- Body of the dry electronics housing on an underwater vehicle that works at 150 m; design pressure 3.0 MPa outside.
- Lies in two saddles of 110 mm bore.
- Closed at both ends by caps whose flanges stand 260 mm apart. Each cap's spigot is 103.9 mm across and 22 long, stepped up to 104.9 over the first 8.5 mm.
- Each spigot has two O-rings of 2.5 mm cord on a 100 mm root, between 11 and 19.6 mm from the flange.
- Each cap has radial M3 threads, 5.5 mm from the flange, at 45, 135 and 270°.
- A ring 102 mm across must slide through.
- The vehicle barely floats: 0.9 kg at most.
- The caps are drawn for repairs, so the seals pass in and out often. Sea water. 30 a year.

Saddle and inner ring leave only a few millimetres, so the wall is a matter of strength against weight. Drawn 6061 tube, 110 outside and 103 inside, weighs about 0.8 kg; a 5 mm wall would reach 1.16 kg and miss the limit.

3.5 mm is enough. At the seal seats, bored to 104, the wall is 3.0 mm and sees 3.0 x 55 / 3.0 = 55 MPa, against 240 at yield. A perfectly round, elastic tube would buckle at about 15 MPa, but the 3.5 mm wall also yields at 240 x 3.5 / 55 = 15 MPa. Together they bring collapse down to about 10 MPa, still three times the design pressure.

Only the ends are turned. The 104 mm seat squeezes the 2.5 mm cord to 2.0, a fifth. In front of it the mouth is opened to 105 mm, the O-rings' free size, for 8.5 mm. The rings therefore pass the screw holes without being pressed into them, and a 1.5 mm taper then squeezes them gently.

The three screws at each end are countersunk just below the surface. They only keep the cap in place, since the sea presses it home. Anodising protects the rest.

CAD program (build123d, mm):

```python
"""Hull tube."""

import math
from build123d import *

CLEAR = {2: 2.4, 3: 3.4, 4: 4.5, 5: 5.5, 6: 6.6}
SINK = 2.24  # head of an ISO 10642 screw, in diameters
HULL_D = 110
HULL_BORE = 103
HULL_L = 260
SEAT_OVER, SEAT_L, LEAD_IN = 1, 24, 1.5  # seal seats are bored 1 over the stock's bore
MOUTH_OVER, MOUTH_L = 0.5, 8.5  # the mouths are wider still, so that the O-rings pass the screw holes unharmed
LOCK_Z = 5.5
LOCK_ANGLES = (45, 135, 270)
LOCK_SUNK = 0.2


def half_section(*points):
    """A closed outline of (radius, height) points, to revolve about z."""
    with BuildSketch(Plane.XZ) as section:
        Polygon(*points, align=None)
    return section.sketch


def polar(radius, angle):
    return radius * math.cos(math.radians(angle)), radius * math.sin(math.radians(angle))


def facing(origin, way):
    """A place whose z points out of a face."""
    return Plane(origin, z_dir=way).location


def radial(radius, angle, z):
    return facing((*polar(radius, angle), z), (*polar(1, angle), 0))


def tube_seat(bore):
    """A tube's seal seat as (radius, depth from its end)."""
    seat = (bore + SEAT_OVER) / 2
    mouth = seat + MOUTH_OVER
    return [(mouth + 0.3, 0), (mouth, 0.8), (mouth, MOUTH_L), (seat, MOUTH_L + LEAD_IN), (seat, SEAT_L), (bore / 2, SEAT_L + LEAD_IN)]


d = HULL_D
bore = HULL_BORE
length = HULL_L

with BuildPart() as tube:
    revolve(half_section((d / 2, 0), (d / 2, length), *((r, length - z) for r, z in tube_seat(bore)), *reversed(tube_seat(bore))), Axis.Z)
    with Locations([radial(d / 2, a, z) for a in LOCK_ANGLES for z in (LOCK_Z, length - LOCK_Z)]):
        CounterSinkHole(CLEAR[3] / 2, SINK * 3 / 2 + LOCK_SUNK, d - bore, 90)

result = tube.part
```
